A racing quadcopter's 2 mm top deck is forked at the front and slotted for the camera's side plates, which leaves it weak just where crashes load it. This part reinforces that area from above.

Datum: frame centre, x forward, y left.

- Two M3 screws from above at (45, ±19) clamp it through the deck to posts.
- The deck's ears there have a 4 mm radius. Its fork ends at x = 27.5, with a 12 mm flat between 4 mm corners. The camera looks up through the fork, so don't narrow it.
- The slots to cover are centred at (33.5, ±15.1), 5.1 mm long.
- A recording camera's mount bolts through both layers with M2.5 screws at (22.5, ±13.5).
- Propeller discs of 76.2 mm radius, centred at (90.2, ±90.2), must stay clear.
- 2,000 a year, as light as possible.

Only the fork needs help, so the part is a short U rather than a second full deck. A 2 mm carbon-epoxy plate doubles the thickness there. The two layers are not bonded, so they share bending as separate leaves, and stiffness doubles rather than rising eightfold.

The front copies the deck's fork and ears exactly. The camera's view stays open, and the propellers keep the 4.1 mm that the deck gives them. The back edge is at x = 15, 7.5 mm behind the mount holes, and is 38 mm wide with 4 mm corners. That carries the plate across the root of the fork and over both slots.

It is routed top face up in one set-up. The two M3 holes are 3.2 mm with a 0.3 mm lead-in on the screw side. The mount holes are plain 3 mm, which gives M2.5 screws 0.5 mm of play through two loose layers.

The model, in CadQuery:

```python
"""Front doubler."""

import math
import cadquery as cq

PLATE_T = 2  # sheet holds 0.2 either way, routed edges 0.1
FRONT_POST = (45, 19)
BOLT_HOLE_D = 3.2  # 0.2 of clearance
LEAD_IN = 0.3  # chamfer on the side where a screw enters
EAR_R = 4
FORK_X, FORK_FLAT, FORK_R = 27.5, 12, 4
DOUBLER_X, DOUBLER_W, DOUBLER_R = 15, 38, 4
MOUNT_X, MOUNT_GAP, MOUNT_HOLE_D = 22.5, 27, 3  # two free holes that clear M2.5


def pair(x, y):
    return [(x, y), (x, -y)]


FRONT_POSTS = pair(*FRONT_POST)
MOUNT_HOLES = pair(MOUNT_X, MOUNT_GAP / 2)


def both_sides(half):
    """A row of (x, y, r) on the +y side, followed by its mirror image."""
    return half + [(x, -y, r) for x, y, r in reversed(half) if y]


def tangent_outline(rounds):
    """A closed wire of arcs (centre x, centre y, radius) and their tangents, anticlockwise; a negative radius is hollow."""
    spans = []
    for (x0, y0, r0), (x1, y1, r1) in zip(rounds, rounds[1:] + rounds[:1]):
        heading = math.atan2(y1 - y0, x1 - x0) - math.asin((r1 - r0) / math.hypot(x1 - x0, y1 - y0))
        out_x, out_y = math.sin(heading), -math.cos(heading)
        spans.append(((x0 + out_x * r0, y0 + out_y * r0), (x1 + out_x * r1, y1 + out_y * r1)))
    wire = cq.Workplane("XY").moveTo(*spans[0][0])
    for (_, end), (following, _) in zip(spans, spans[1:] + spans[:1]):
        wire = wire.lineTo(*end).tangentArcPoint(following, relative=False)
    return wire.close()


FORK = [(FORK_X + FORK_R, FORK_FLAT / 2, -FORK_R), (*FRONT_POST, EAR_R)]

outline = [*FORK, (DOUBLER_X + DOUBLER_R, DOUBLER_W / 2 - DOUBLER_R, DOUBLER_R)]
doubler = (
    tangent_outline(both_sides(outline))
    .extrude(PLATE_T)
    .faces(">Z")
    .workplane(origin=(0, 0, 0))
    .pushPoints(MOUNT_HOLES)
    .hole(MOUNT_HOLE_D)
    .pushPoints(FRONT_POSTS)
    .cskHole(BOLT_HOLE_D, BOLT_HOLE_D + 2 * LEAD_IN, 90)
)

result = doubler
```
